Job: keep a stack of two 70 x 90 x 10 mm bearings and their spacer from rising out of a housing. The bearings carry the column of a wafer robot's arm.

- Measured from the column's axis and the top of the upper bearing's outer ring, the housing's face lies 0.3 mm lower. It is 104 mm across and has six M3 threads on a 97 mm circle.
- The column, 76.2 mm in diameter, turns inside.
- When the lift brakes hard on its way up, the stack pushes upwards with up to 650 N.
- At the end of an overrun at the top, the housing comes within 9 mm of a fixed plate, measured from the datum face; screw heads count.
- Needed: 150 a year, for cleanroom use.

A flat ring of 6061-T6 is enough, turned and parted from tube so that little metal becomes chips, and then drilled.

Its 84 mm bore laps the outer ring by 3 mm and leaves 3.9 mm to the turning column. The outside is 104 mm, flush with the housing. Since the bearing stands 0.3 mm above the housing, the ring bears on it alone, and the screws clamp the whole stack.

Six M3 screws share 650 N, about 110 N each, through 3.4 mm holes. Six rather than fewer spread the clamping round a thin bearing ring. The plate is 4 mm thick. With 3 mm screw heads that makes 7 mm, and 2 mm remain under the fixed plate at the end of the overrun.

The model, in FreeCAD:

```python
"""Bearing retainer."""

import FreeCAD as App
import Part
from FreeCAD import Vector
from math import cos, radians, sin


def polar(r, angle, centre=(0, 0)):
    return (centre[0] + r * cos(radians(angle)), centre[1] + r * sin(radians(angle)))


def circle_of(d, count, start=0, centre=(0, 0)):
    return [polar(d / 2, start + 360 * k / count, centre) for k in range(count)]


CLEAR = {2: 2.4, 2.5: 2.9, 3: 3.4, 4: 4.5, 5: 5.5, 6: 6.6}
LEAD_IN = 0.4
BOSS_D = 104
LIP_D = 84
RETAINER_T, RETAINER_SCREWS = 4, circle_of(97, 6)


def drilled(shape, places, d, depth):
    return shape.cut([Part.makeCylinder(d / 2, depth, Vector(x, y, 0)) for x, y in places])


def ring(outside, bore, height, edge=LEAD_IN):
    body = Part.makeCylinder(outside / 2, height).cut(Part.makeCylinder(bore / 2, height))
    rims = [e for e in body.Edges if isinstance(e.Curve, Part.Circle)]
    return body.makeChamfer(edge, rims)


def make_bearing_retainer():
    retainer = ring(BOSS_D, LIP_D, RETAINER_T)
    return drilled(retainer, RETAINER_SCREWS, CLEAR[3], RETAINER_T)


result = make_bearing_retainer()
Part.show(result)
```
